Design the outer surface of the right wing half (seen from the front) of an unmanned test aircraft; two a year.

It goes over a finished core, with 0.25 mm between the two. The core's chord is 376 mm at the root and 190 mm at the outer end, 524 mm away, with a straight trailing edge. Heights per mille of chord, at 0/1/4/9/16/25/36/49/64/81/100% from the nose: upper 0/27/57/88/115/131/135/125/103/65/0, lower 0/-15/-16/-8/4/17/32/46/54/43/0. The core has open windows, the largest about 95 x 172 mm. Filler bonds the surfaces together at the trailing edge.

A bolt must be reached from above, through a 10 mm opening 162.5 mm from the root and 267 mm ahead of the trailing edge.

From 178 mm outward your part is the main structure: 38 N of lift, centred 159 mm further out. There is no budget for moulds.

The shell has to bend and twist as a structure, so I want one piece with no joint at the nose. Two plies of carbon twill in epoxy, 0.5 mm together, run from the trailing edge over the top, round the nose and back underneath. The filler then closes them into a torsion box.

Laminating straight onto the core would let the vacuum bag press wet cloth into its windows. I cure the skin on a solid foam form of the same shape, spring it off and glue it on. A routed form also costs far less than a female mould.

The bending moment is 38 N x 159 mm = 6,000 N mm. Taken by about 200 mm of skin at a mean depth of 25 mm, that is 6,000 / (25 x 200 x 0.5) = 2.4 MPa, so two plies are ample. The trailing edge is sanded back by 0.3 mm, and the only opening is the 10 mm one over the bolt.

The model, in CadQuery:

```python
"""Right skin."""

import cadquery as cq

SPAN = 524
ROOT_CHORD, TIP_CHORD = 376, 190
UPPER = (0, 27, 57, 88, 115, 131, 135, 125, 103, 65, 0)  # per mille of the chord, at 0, 1, 4, 9 ... 100% of it
LOWER = (0, -15, -16, -8, 4, 17, 32, 46, 54, 43, 0)
SKIN, BOND, TRIM = 0.5, 0.25, 0.3  # two plies, the glue under them, and what is sanded off the trailing edge
FRONT_ROD = (-267, 25)
WING_BOLT_X = 162.5
BOLT_WAY_D = 10
ANCHOR_ABOVE = 8
X = cq.Vector(1, 0, 0)
SIDES = (-1, 1)

TAPER = (TIP_CHORD - ROOT_CHORD) / SPAN
STATIONS = [k / (len(UPPER) - 1) for k in range(1 - len(LOWER), len(UPPER))]
AEROFOIL = cq.Edge.makeSpline(
    [cq.Vector(0, u * u - 1, v / 1000) for u, v in zip(STATIONS, LOWER[:0:-1] + UPPER)],
    tangents=[cq.Vector(0, -2, 0.64), cq.Vector(0, 2, -0.84)],
    parameters=STATIONS,
    scale=False,
)


def wing_normal(u):
    along = X + AEROFOIL.positionAt(u, mode="parameter") * TAPER
    return along.cross(AEROFOIL.tangentAt(u, mode="parameter")).normalized()


def wing_point(u, x, out=0.0):
    """A point of the section at x, so far outside the core's surface."""
    normal = wing_normal(u)
    flat = cq.Vector(0, normal.y, normal.z)
    chord = ROOT_CHORD + TAPER * x
    return X * x + AEROFOIL.positionAt(u, mode="parameter") * chord + flat * (out / flat.dot(flat))


def wing_curve(x, out, start, end):
    us = [start + (end - start) * k / 40 for k in range(41)]
    return cq.Edge.makeSpline([wing_point(u, x, out) for u in us], parameters=[k / 40 for k in range(41)])


def cloth(x):
    """The skin's section: from the trailing edge over the top, round the nose and back underneath."""
    inner, outer = ([wing_curve(x, out, 0, side) for side in SIDES] for out in (BOND, BOND + SKIN))
    ends = [cq.Edge.makeLine(a.endPoint(), b.endPoint()) for a, b in zip(inner, outer)]
    return cq.Wire.assembleEdges([inner[0], inner[1], ends[1], outer[1], outer[0], ends[0]])


ANCHOR_TOP = FRONT_ROD[1] + ANCHOR_ABOVE


def make_right_skin():
    skin = cq.Workplane(obj=cq.Solid.makeLoft([cloth(x) for x in (0, SPAN)], True))
    trimmings = cq.Workplane("XZ", origin=(0, -TRIM, 0)).rect(3 * SPAN, SPAN).extrude(-SPAN)
    # the wing bolt's head lies open in it
    bolt_way = (
        cq.Workplane("XY", origin=(WING_BOLT_X, FRONT_ROD[0], ANCHOR_TOP))
        .circle(BOLT_WAY_D / 2)
        .extrude(BOLT_WAY_D)
    )
    return skin.cut(trimmings).cut(bolt_way)


result = make_right_skin()
```
